We need the setting screw of a pressure relief valve in a lubrication pump. It compresses the spring that holds the ball shut, and a fitter sets it on test with a screwdriver, then locks it.

All heights are from the ball's seat, outward.
- Ball: 5 mm, its top at 4.5 mm when shut.
- Spring: 5.5 mm outside, 4.1 mm inside. Its outer end lies at 11 mm for 15 bar.
- Valve body: M8 x 1 thread from 10 mm to the open end at 19 mm.
- Locknut: 4 mm thick, against the open end.

From 15 bar it travels 0.8 mm inward for about 21 bar and 1.7 mm outward for about 5. At every setting the ball must lift at least 0.5 mm, yet stay in its 6 mm bore, 7.7 mm long. Spring force reaches 15 N. The valve sits in oil. Quantity: 4,000 a year.

The screw must push the spring, guide it and stop the ball, so I give it a nose. It is turned from brass bar in one chucking, apart from the screwdriver slot; 15 N asks nothing more of the material.

The spring bears on the shoulder at the inner end of the thread. The nose is 3.4 mm across and runs inside the spring with 0.35 mm to spare all round. It is 5 mm long and ends 1.5 mm above the shut ball at 15 bar. At 21 bar 0.7 mm of lift remains, and at 5 bar 3.2 mm, with the ball still inside its bore.

The M8 x 1 part is 15 mm long, so it stands 7 mm out of the body at 15 bar. The locknut takes 4 mm of that. The slot is 1.5 mm wide and 2 mm deep, and even at the tightest setting its floor stays just above the nut. The fitter can thus hold the screw still while he locks it. Both thread ends are chamfered.

The model, in CadQuery:

```python
"""Relief screw. z = 0 is the shoulder under the spring, 11 mm from the ball's seat at 15 bar; z points outward."""

import math
import cadquery as cq

SEAT_D = 3
BALL_D = 5
RELIEF_LIFT = 1.5
BALL_Z = math.sqrt(BALL_D**2 - SEAT_D**2) / 2
ADJUSTER_D = 8
ADJUSTER_Z = 11
ADJUSTER_L = 15


def turned(*points):
    """A solid of revolution about z from (radius, height) corners."""
    return cq.Workplane("XZ").polyline(points).close().revolve(360, (0, 0, 0), (0, 1, 0))


def radii(profile):
    return [(d / 2, z) for d, z in profile]


ADJUSTER_NOSE, SLIT_W, SLIT_H = ADJUSTER_Z - BALL_Z - BALL_D / 2 - RELIEF_LIFT, 1.5, 2  # the nose guides the spring and stops the ball
ADJUSTER = [(3.4, -ADJUSTER_NOSE), (3.4, 0), (ADJUSTER_D - 1.4, 0), (ADJUSTER_D, 0.7), (ADJUSTER_D, ADJUSTER_L - 0.7), (ADJUSTER_D - 1.4, ADJUSTER_L)]

screw = (
    turned((0, -ADJUSTER_NOSE), *radii(ADJUSTER), (0, ADJUSTER_L))
    .copyWorkplane(cq.Workplane("XY", origin=(0, 0, ADJUSTER_L)))
    .rect(2 * ADJUSTER_D, SLIT_W)
    .cutBlind(-SLIT_H)
)

result = screw
```
